One shaft carries everything that meets at a robot's elbow. From the arm's middle plane, z positive toward the levelling rods:
- Fork of the lower arm: 80 mm bores, z = ±78 to ±125; six M10 threads on 106 mm in the face at −125. A sleeve fills the positive bore, down to 60 mm as far as z = 114 and to 50 mm from there. It reaches from the forearm's bearing to the elbow plate's, at z = 140.
- Forearm: two taper bearings, 60 mm bore, cone backs at ±57.75. The worse one brings about 70 kN. Two 80 mm seals, z = ±61 to ±71: the negative one runs on the shaft, the other on the sleeve.
- Elbow plate: two bearings, 50 mm bore, z = 140 to 188.5, then an M50 x 1.5 locknut, 11 mm wide. Rods load the plate with 20 kN at z = 245 and 20 kN at z = 124.
- Balancer: two bearings, 30 mm bore, from z = −226 to −264, a 35 mm seal before them, and an end washer on an M10 screw. Pull: 7.7 kN.

The shaft follows the forearm in, from the balancer's side. 150 a year; dusty.

Inserting from one side sets the order of diameters: 80, 60, then 50 mm toward the locknut, so each seat passes freely through the larger ones. A 128 mm flange, 14 mm thick, stops against the fork and takes the six M10 screws. Beyond it a 64 mm shank narrows to 35 mm for the seal and 30 mm for the balancer's bearings. The shaft ends 1 mm short of their outer face, so the washer clamps the bearings and not the shaft.

The hardest-worked section is the 50 mm part just outside the fork. The outer rod alone brings 20 kN x 120 mm = 2.4 kN m, or 196 MPa. At the balancer's 35 mm step it is 60 MPa. With loads that reverse, I choose 42CrMo4 and put 0.8 mm radii at the bearing shoulders.

The step from 60 to 50 mm has a radius of 3.5 mm. Almost the whole 2.4 kN m reaches it, and a 0.8 mm radius like the others would raise the stress about 2.4 times, to some 450 MPa, where 42CrMo4 of this size stands about 400 MPa in reversed bending. With 3.5 mm the factor is 1.7 and the peak some 320 MPa. The shoulder lies at z = 110, so that the radius ends at 113.5, 0.5 mm clear of the sleeve's step at 114.

It is turned from both ends, with the long side on a centre. Bearing seats and seal tracks are hardened and ground, against dust under the lips.

The model, in build123d:

```python
"""Elbow shaft."""

import math
from collections import namedtuple
from build123d import *

Bolts = namedtuple("Bolts", "size circle count start length depth")  # metric size, bolt circle, number, first angle, screw length, thread depth
Ring = namedtuple("Ring", "bore outer width")  # a ball bearing or a lip seal
Taper = namedtuple("Taper", "bore outer width cone cup")  # a taper roller bearing: its width in all and those of its rings


def polar(length, angle):
    return length * math.cos(math.radians(angle)), length * math.sin(math.radians(angle))


SLIP = 0.03
PITCH = {3: 0.5, 4: 0.7, 5: 0.8, 6: 1, 8: 1.25, 10: 1.5, 12: 1.75, 16: 2, 20: 2.5}
CLEARANCE = {3: 3.4, 4: 4.5, 5: 5.5, 6: 6.6, 8: 9, 10: 11, 12: 13.5, 16: 17.5, 20: 22}
CORE_DRILL = {3: 2.5, 4: 3.3, 5: 4.2, 6: 5, 8: 6.8, 10: 8.5, 12: 10.2, 16: 14, 20: 17.5}
COUNTERBORE = {4: 8, 5: 9.5, 6: 11, 8: 14.5, 10: 17.5, 12: 20, 20: 36}
END_BEARING, END_SEAL = Taper(30, 55, 17, 17, 13), Ring(35, 48, 7)  # 32006: its cage has 3 mm to the seal, and 48 across in the housing and 36 on the pin to clear
END_SHOULDER = 26
END_SPACER = 4
ROOT = 0.8  # the radius at the shoulders of pins and shafts, under the bearings' own; their seats and seal tracks are hardened and ground
END_TOP = END_SHOULDER + 2 * END_BEARING.width + END_SPACER
COLLAR_T = 12
END_BOLT = Bolts(10, 0, 1, 0, 30, 24)
JOURNAL = [(END_SEAL.bore, END_SHOULDER, 0.5), (END_BEARING.bore, END_SHOULDER, -ROOT), (END_BEARING.bore, END_TOP - 1, 1), (0, END_TOP - 1)]
CHEEK_OUT = 200
FORK_OUT = 125
ELBOW_BEARING = Taper(60, 110, 23.75, 22, 19)
ELBOW_SHOULDER = 34
ELBOW_BACK = ELBOW_SHOULDER + ELBOW_BEARING.width
ELBOW_BOLTS = Bolts(10, 106, 6, 0, 35, 24)
ELBOW_FLANGE_T = 14
PLATE_BEARING = Taper(50, 90, 21.75, 20, 17)
PLATE_FIRST = 140
PLATE_RIB = 5
PLATE_LAST = PLATE_FIRST + 2 * PLATE_BEARING.width + PLATE_RIB
ELBOW_STEP, ELBOW_ROOT = 110, 3.5  # the step from 60 to 50 takes the outer rod's moment; its radius ends short of the sleeve's own step at 114
ELBOW_SHAFT = [*[(d, -CHEEK_OUT - z, *rest) for d, z, *rest in JOURNAL[::-1]], (END_SEAL.bore, -CHEEK_OUT - COLLAR_T, -ROOT), (64, -CHEEK_OUT - COLLAR_T, 3), (64, -FORK_OUT - ELBOW_FLANGE_T, -ROOT), (128, -FORK_OUT - ELBOW_FLANGE_T, 1),
               (128, -FORK_OUT, 0.5), (80 - SLIP, -FORK_OUT, -ROOT), (80 - SLIP, -ELBOW_BACK, 1.5), (60, -ELBOW_BACK, -ROOT), (60, ELBOW_STEP, 1), (50, ELBOW_STEP, -ELBOW_ROOT), (50, PLATE_LAST + 12, 1.2), (0, PLATE_LAST + 12)]


def corners_of(profile):
    """A turned profile as points (radius, z), with its chamfers."""
    points = []
    for k, (d, z, *size) in enumerate(profile):
        here = Vector(d / 2, z)
        ways = [(Vector(profile[j % len(profile)][0] / 2, profile[j % len(profile)][1]) - here).normalized() for j in (k - 1, k + 1)]
        points += [(round(p.X, 4), round(p.Y, 4)) for p in ([here + way * size[0] for way in ways] if size and size[0] > 0 else [here])]
    return points


def section(profile):
    return Face(Wire.make_polygon([(r, 0, z) for r, z in corners_of(profile)]))


def spun(profile):
    return Solid.revolve(section(profile), 360, Axis.Z)


def face_at(at, z, way=1):
    """A face that looks along +Z, or with way = -1 along -Z."""
    return Plane((*at, z), x_dir=(1, 0, 0), z_dir=(0, 0, way))


def drill_depth(size, depth):
    return depth + 3 * PITCH[size]


def tap_hole(size, depth):
    core, bottom = CORE_DRILL[size], drill_depth(size, depth)
    return spun([(0, 0), (size, 0), (size, -depth), (core, -depth), (core, -bottom), (0, -bottom - 0.3 * core)])


def screw_hole(size, through, sunk=0):
    top = [(0, 0), (COUNTERBORE[size], 0), (COUNTERBORE[size], -sunk), (CLEARANCE[size], -sunk)] if sunk else [(0, 0), (CLEARANCE[size], 0)]
    return spun([*top, (CLEARANCE[size], -through), (0, -through)])


def sink(size):
    """The depth of a counterbore that hides a cap screw's head."""
    return size + 0.5


def places(bolts):
    return [polar(bolts.circle / 2, bolts.start + 360 * k / bolts.count) for k in range(bolts.count)]


def screw_circle(bolts, through, sunk=0):
    return [screw_hole(bolts.size, through, sunk).translate((*at, 0)) for at in places(bolts)]


def turned(profile):
    with BuildPart() as piece:
        with BuildSketch(Plane.XZ) as outline:
            Polygon(*corners_of(profile), align=None)
            for d, z, size in [corner for corner in profile if corner[2:] and corner[2] < 0]:
                fillet(outline.vertices().sort_by_distance((d / 2, z))[0], -size)
        revolve(axis=Axis.Z)
    return piece.part


profile = ELBOW_SHAFT
face = face_at((0, 0), -FORK_OUT - ELBOW_FLANGE_T, -1)
bolts = ELBOW_BOLTS
through = ELBOW_FLANGE_T
sunk = False
end = (face_at((0, 0), ELBOW_SHAFT[0][1], -1), END_BOLT)

with BuildPart() as piece:
    add(turned(profile))
    with Locations(face):
        add(screw_circle(bolts, through, sink(bolts.size) * sunk), mode=Mode.SUBTRACT)
    if end:
        with Locations(end[0]):
            add(tap_hole(end[1].size, end[1].depth), mode=Mode.SUBTRACT)

result = piece.part
```
